An oven's thermostat senses heat through a thin liquid-filled bulb. This part presses the bulb onto a flat aluminium heat spreader, so that it reads the metal and not the air.

- Bulb: 3.1 mm diameter, 150 mm long, lying on the spreader. It must not be crushed.
- Two M4 studs stand 90 mm apart on a line parallel to the bulb, 18 mm from its axis.
- Each stud's nut presses with 180 N through a 16 mm washer.
- Room across, from the studs' line: 39 mm on the bulb's side, where the heater's clamps begin, and 15 mm on the other, where the spreader ends.
- The bulb is laid in place first, and must come out again for service.
- The spreader runs at up to 255 °C, and may reach about 410 °C after a double fault.
- 600 a year.

The bulb needs steady pressure along most of its length, but the nuts' 180 N must not bear on it directly. So the bracket is a springy strip: the washers clamp its flat part to the spreader, and a vee beside them holds the bulb.

It is 0.5 mm stainless 304, ordered half hard, laser cut and formed over a mandrel. It won't rust in this heat, and it is thin enough to give.

The vee has flanks at 45°, which touch the bulb along two lines and centre it. It is formed 0.3 mm lower than the bulb needs, so tightening the nuts springs it and keeps the bulb pressed down. Over the 10 mm from the washers' edge to the bulb's axis, this bends the strip to about 3 × 193,000 × 0.5 × 0.3 / (2 × 10²) = 434 MPa. Soft 304 yields at about 210 MPa and would lose half of its spring; half-hard sheet yields only at about 760 MPa. Its free edge ends about 1 mm above the spreader and so can't carry the load instead.

A length of 110 mm holds the bulb over most of its 150 mm, and leaves 10 mm beyond each stud. Behind the studs the strip runs 9 mm, just past the washers' 8 mm radius.

CAD program (build123d, mm):

```python
"""Bulb bracket."""

import math
from build123d import *

CLEAR = {4: 4.5, 5: 5.5, 6: 6.6}
BULB_D = 3.1
BULB_STUD_PITCH = 90
BULB_BRACKET_L = 110
CLIP_T, CLIP_TAIL, CLIP_REACH, CLIP_GRIP, CLIP_TOE = 0.5, 9, 18, 0.3, 1
SIDES = (-1, 1)
d = BULB_D
length = BULB_BRACKET_L
hole_ys = [s * BULB_STUD_PITCH / 2 for s in SIDES]

foot = CLIP_T / 2
ridge = d / 2 + (d / 2 + foot) * math.sqrt(2) - CLIP_GRIP
with BuildPart() as clip:
    with BuildSketch(Plane.XZ):
        with BuildLine():
            FilletPolyline((-CLIP_TAIL, foot), (CLIP_REACH - ridge + foot, foot), (CLIP_REACH, ridge), (CLIP_REACH + ridge - CLIP_TOE, CLIP_TOE), radius=2 * CLIP_T + foot)
        trace(line_width=CLIP_T)
    extrude(amount=length / 2, both=True)
    with Locations(*[(0, y) for y in hole_ys]):
        Hole(CLEAR[4] / 2)

result = clip.part
```
